A work platform's chassis has an upright 8 mm plate on each side, and this member stiffens the plate's top edge on the outside and carries the feet of the scissor lift. Measured back from the lift's front pivot, it takes a lug with a 60 mm long foot at 0, loaded with 12 kN fore and aft 58 mm above the plate's top edge, and two brackets at 1,910 and 2,315 mm, whose roller track brings up to 8 kN, up or down, 115 mm out from the plate's middle plane, when the deck's load is midway across. Steered tyres leave 70 mm of room beside the plate; 300 a year, outdoors.

An 8 mm plate is stiff in its own plane but weak against twisting, and the roller track twists it with 8 kN × 115 mm = 0.92 kN m. A closed tube along the edge takes that well. In 63.5 × 50.8 × 4.76 mm the shear stress is 920,000 / (2 × 2,704 × 4.76) = 36 MPa.

The width is the most that I dare put beside the tyres: 63.5 of the 70 mm. The flat top, level with the plate's edge, is also the seat for the pivot lug. That lug tilts with 12 kN × 58 mm = 0.70 kN m, which is why the wall is 4.76 mm and in S355.

The rail is a plain saw cut, 2,380 mm long. It starts 50 mm ahead of the pivot and ends 10 mm behind the last bracket, so every foot has tube on both sides for its weld. It needs no holes.

CAD program (build123d, mm):

```python
"""Chassis rail. It lies along z, toward the rear; the lift's front pivot is at z = 450."""

from build123d import *

TUBE_CORNER = 1.5  # outer corner radius of rectangular tube, in walls
RAIL_TUBE = (76.2, 50.8, 4)
RAIL_Y = (400, 2780)
SIDE_RAIL = (63.5, RAIL_TUBE[1], 4.76)  # narrow enough for a tyre at full lock on a fully swung axle


def tube(section, z0, z1, holes=()):
    """Rectangular tube (x, y, wall) along z; holes (z, d) go through both walls along x."""
    width, height, wall = section
    with BuildPart() as part:
        with BuildSketch(Plane.XY.offset(z0)):
            RectangleRounded(width, height, TUBE_CORNER * wall)
            RectangleRounded(width - 2 * wall, height - 2 * wall, (TUBE_CORNER - 1) * wall, mode=Mode.SUBTRACT)
        extrude(amount=z1 - z0)
        for z, d in holes:
            with Locations((0, 0, z)):
                Cylinder(d / 2, width, rotation=(0, 90, 0), mode=Mode.SUBTRACT)
    return part.part


result = tube(SIDE_RAIL, *RAIL_Y)
```
